- Carries air and liquid waste out of a glass vacuum chamber to a hose, and holds a valve sleeve against the wall.
- Datum: port axis at the wall's outer face, outward positive.
- Wall 12 mm thick, hole 14.5. Chamber floor 15 below the axis. Room inside: 11 deep, 22 wide.
- Sleeve from 0 to 42.8, bore 14.1. O-rings of 14 bore sit at 0 to 1.9 and 40.8 to 42.8.
- On the sleeve's upper side: a gauge at 24.5, whose end may come within 5.6 of the axis, and a 4 mm bleed vent at 37.5. Both must reach the passage separately.
- An M14 × 1.5 nut, 8 long, bears on the sleeve's end at 1 N m. Its first 1.5 is bored out to 14.5, clear of the thread. The stem is held from above, inside the chamber.
- Hose of 9.5 or 10 bore, pushed on with 45 N.
- Water, methanol, acetonitrile, ethanol.
- 500 a year.

PP stands the solvents, and 500 a year suits turning from bar, with cross-drilling after.

The head is 22 mm across and 10 mm deep. Flats 17 mm apart take an upright spanner. A 5 mm drain opens downward in it, 4 mm above the floor, and meets a 7 mm bore drilled from the hose end.

The shank is a plain 14 mm as far as 43.3 mm, so both O-rings sit on smooth plastic; the thread starts beyond. A flat 5.4 mm from the axis clears the gauge's end and leaves 1.9 mm over the bore. A 3 mm hole there feeds the gauge. A separate 4.5 mm hole meets the bleed vent, with some room for misalignment.

Clamping force is about 1000 / (0.2 × 14) = 360 N. Over 78 mm² at the thread root that averages 4.6 MPa.

The 12 mm hose tip stretches either hose, and narrows to 9.5 mm to start it.

The part in FreeCAD (millimetres):

```python
"""Vacuum stem. Hollow bolt: waste enters under the head. Gauge and bleed each have a hole of their own, which drains into the bore; the gauge's is upstream."""

from math import radians, tan
import FreeCAD as App
import Part
from FreeCAD import Vector

WALL = 12
STEM_D = 14
STEM_BORE = 7
HEAD_D, HEAD_L, HEAD_AF, DRAIN_D = 22, 10, 17, 5
TIP_D, TIP_L = 12, 12  # for vacuum hose of 10 or 3/8 inch bore
BODY_L = 32.5
NUT_L = 8
RING_L = 10
NUT_GAP = 0.3
FEED_D = 4.5
GAUGE_AT = 24.5
SPOT_D, SPOT_FLOOR, TAP_D = 12, 5.4, 3  # the stem is spot-faced under the gauge, and tapped for pressure there
VENT_AT = BODY_L + RING_L / 2
NUT_AT = BODY_L + RING_L + NUT_GAP  # the nut bears on the sleeve's end and clamps the sleeve to the glass
TIP_AT = NUT_AT + NUT_L + 1
DRAIN_AT = -WALL - DRAIN_D / 2 - 2
BORE_END, BORE_POINT = DRAIN_AT - 2, STEM_BORE / 2 * tan(radians(20))


def section(points):
    """Half section of a round piece from (diameter, height) pairs."""
    corners = [Vector(d / 2, 0, h) for d, h in points]
    return Part.Face(Part.makePolygon(corners + corners[:1]))


def stem_outline():
    back, end = -WALL - HEAD_L, TIP_AT + TIP_L
    outside = [(0, back), (HEAD_D, back), (HEAD_D, -WALL), (STEM_D, -WALL), (STEM_D, TIP_AT - 1), (TIP_D, TIP_AT), (TIP_D, end - 3), (TIP_D - 2.5, end)]
    bore = [(STEM_BORE + 0.8, end), (STEM_BORE, end - 0.4 / tan(radians(30))), (STEM_BORE, BORE_END), (0, BORE_END - BORE_POINT)]
    return outside + bore


stem = section(stem_outline()).revolve(Vector(0, 0, 0), Vector(0, 0, 1), 360)
flats = Part.makeBox(HEAD_AF, 2 * HEAD_D, HEAD_L + WALL + TIP_AT + TIP_L + 2, Vector(-HEAD_AF / 2, -HEAD_D, -WALL - HEAD_L - 1))
stem = stem.common(flats)
stem = stem.cut(Part.makeCylinder(DRAIN_D / 2, HEAD_D, Vector(0, 0, DRAIN_AT), Vector(0, -1, 0)))
for d, floor, along in (SPOT_D, SPOT_FLOOR, GAUGE_AT), (TAP_D, 0, GAUGE_AT), (FEED_D, 0, VENT_AT):
    stem = stem.cut(Part.makeCylinder(d / 2, STEM_D, Vector(0, floor, along), Vector(0, 1, 0)))

result = stem
Part.show(result)
```
